Cables enter a mine robot's flameproof enclosures through M20 x 1.5 glands, but the steel walls are only 6 mm thick. Design the piece that gives each gland its thread.

The gland has a thread 12 long and a hexagon 24 across flats. On the upper enclosure, entries stand in two rows of three, 45 apart both ways. A flange overhangs that wall by 25, and its underside is 45 above the upper row's axes. Spanners come from outside.

Gas exploding inside may reach 0.7 MPa, and the entry must neither leak flame nor work loose when a cable is tugged. Outside it is wet and dusty. Each robot has 14, so 140 a year.

Six millimetres of wall would hold four turns of a 1.5 pitch thread. The gland's own 12 mm gives eight, so the thread goes into a boss that is welded to the wall.

It is turned from S235 bar, which welds easily. A 26 mm spigot, 6 long, fills the hole in the wall and centres the boss. The body behind it is 30 across, which leaves 5 mm of metal round the thread and a shoulder for the weld. With entries 45 apart, 15 mm stays free between neighbours for the torch.

The body stands out 24. On the upper enclosure this brings the gland's hexagon to within 1 mm of the overhanging flange's edge, so a spanner can swing in front of the flange instead of under it.

The M20 x 1.5 thread runs right through. Pressure on it is slight: 0.7 MPa on 20 mm is 0.2 kN.

The part in CadQuery (millimetres):

```python
"""Signal boss."""

import cadquery as cq

WALL = 6
GLAND_BOSS_L = 24
GLAND_BOSSES = {20: (30, 26), 25: (36, 32)}  # thread: outside, spigot


def threaded_boss(thread, outside, spigot, length):
    """A boss that is welded into a wall, which lies below z = 0."""
    boss = cq.Workplane("XY").circle(outside / 2).extrude(length).faces(">Z").edges().chamfer(1)
    plug = cq.Workplane("XY").circle(spigot / 2).extrude(-WALL).faces("<Z").edges().chamfer(0.5)
    return boss.union(plug).faces(">Z").workplane().hole(thread)


result = threaded_boss(20, *GLAND_BOSSES[20], GLAND_BOSS_L)
```
